A hose reel needs a hollow rear axle that carries it and brings in the water. Measure rearward from the reel's rear face. There a 25 mm tube with a 22 mm bore ends, and the axle is fixed into it for good. A plastic bush of 22.2 mm bore stands from 46.75 to 75.25 mm and must hold the reel endways with 1 mm of play. A 3 mm thick washer, 30 mm outside and 17 mm inside, is clamped to the axle's rear end by a swivel with a 13 mm long G3/8 male thread. A pipe, 14 mm outside and 11 mm inside, leaves square to the axis at 12 mm. No water may enter the reel's tube. Loads are 225 N of weight (2.5 kN off a kerb), 200 N endways and 10.3 bar; 20,000 are needed a year.

The bearing surface is wet and can't be painted, and a pipe is welded on, so I turn the axle from stainless 304.

A 21.8 mm spigot, 30 mm long, centres it in the reel's tube. Behind it a 25 mm collar matches that tube for the weld and ends at 46.25 mm. The 22 mm journal runs on to 75.75 mm: 29.5 mm for a 28.5 mm bush, which gives the 1 mm of play. The collar's step bears on the bush with 200 N on about 100 mm², or 2 MPa.

The 15 mm bore comes in from the rear and stops blind short of the spigot, so the reel's tube stays dry. Its mouth is tapped G3/8 for 15 mm; the swivel uses 10 mm of that through the washer.

At 12 mm an 11 mm port leads out, with a 14.1 mm socket milled 3.5 mm deep to seat the pipe for welding. At this port, the weakest section, the kerb load gives 2,500 × 49 / 730 = 168 MPa, against a yield of 215.

CAD program (CadQuery, mm):

```python
"""Spindle."""

import cadquery as cq

POST_Y = 460
RING_Y = (42, 392)
SPOKE_D = 8
PLATE_T = 3
STEM_D = 25
REEL_FLOAT = 1  # the rear bush alone locates the reel, between the spindle's shoulder and the thrust washer
SHAFT_D = 22
BUSH_FLANGE = (49, 3)
SEAT_W = 22.5
SPIGOT_D, SPIGOT_L, SPINDLE_BORE, SPINDLE_FLOOR, SPINDLE_TIP = 21.8, 30, 15, 5, 0.5
PIPE_THREAD = 16.66
PIPE_TAPPED = 15
PIPE_PILOT = (15.3, 19)
PORT_D = 11
BRANCH_SOCKET = 14.1
BRANCH_AT = 12
BRANCH_FROM = 9
DRUM_Y, DRUM_L = RING_Y[0] - SPOKE_D / 2, RING_Y[1] - RING_Y[0] + SPOKE_D
REEL_END = DRUM_Y + DRUM_L + PLATE_T
BUSH_HALF = SEAT_W / 2 + BUSH_FLANGE[1]
THRUST_FROM = BUSH_HALF + REEL_FLOAT / 2
COLLAR_L = POST_Y - THRUST_FROM - REEL_END
SPINDLE_END = POST_Y + THRUST_FROM - REEL_END


def turned(*profile):
    """A body of revolution from (diameter, z) corners."""
    return (
        cq.Workplane("XZ")
        .polyline([(d / 2, z) for d, z in profile])
        .close()
        .revolve(360, (0, 0, 0), (0, 1, 0))
    )


tapped, pilot = SPINDLE_END - PIPE_TAPPED, SPINDLE_END - PIPE_PILOT[1]
spindle = turned(
    (0, -SPIGOT_L), (SPIGOT_D - 2, -SPIGOT_L), (SPIGOT_D, 1 - SPIGOT_L), (SPIGOT_D, 0), (STEM_D, 0), (STEM_D, COLLAR_L),
    (SHAFT_D, COLLAR_L), (SHAFT_D, SPINDLE_END - SPINDLE_TIP), (SHAFT_D - 2 * SPINDLE_TIP, SPINDLE_END), (PIPE_THREAD, SPINDLE_END),
    (PIPE_THREAD, tapped), (PIPE_PILOT[0], tapped), (PIPE_PILOT[0], pilot), (SPINDLE_BORE, pilot), (SPINDLE_BORE, SPINDLE_FLOOR),
    (0, SPINDLE_FLOOR - 0.18 * SPINDLE_BORE),
)
port = cq.Workplane("YZ", origin=(0, 0, BRANCH_AT)).circle(PORT_D / 2).extrude(STEM_D)
socket = cq.Workplane("YZ", origin=(BRANCH_FROM, 0, BRANCH_AT)).circle(BRANCH_SOCKET / 2).extrude(STEM_D)

result = spindle.cut(port).cut(socket)
```
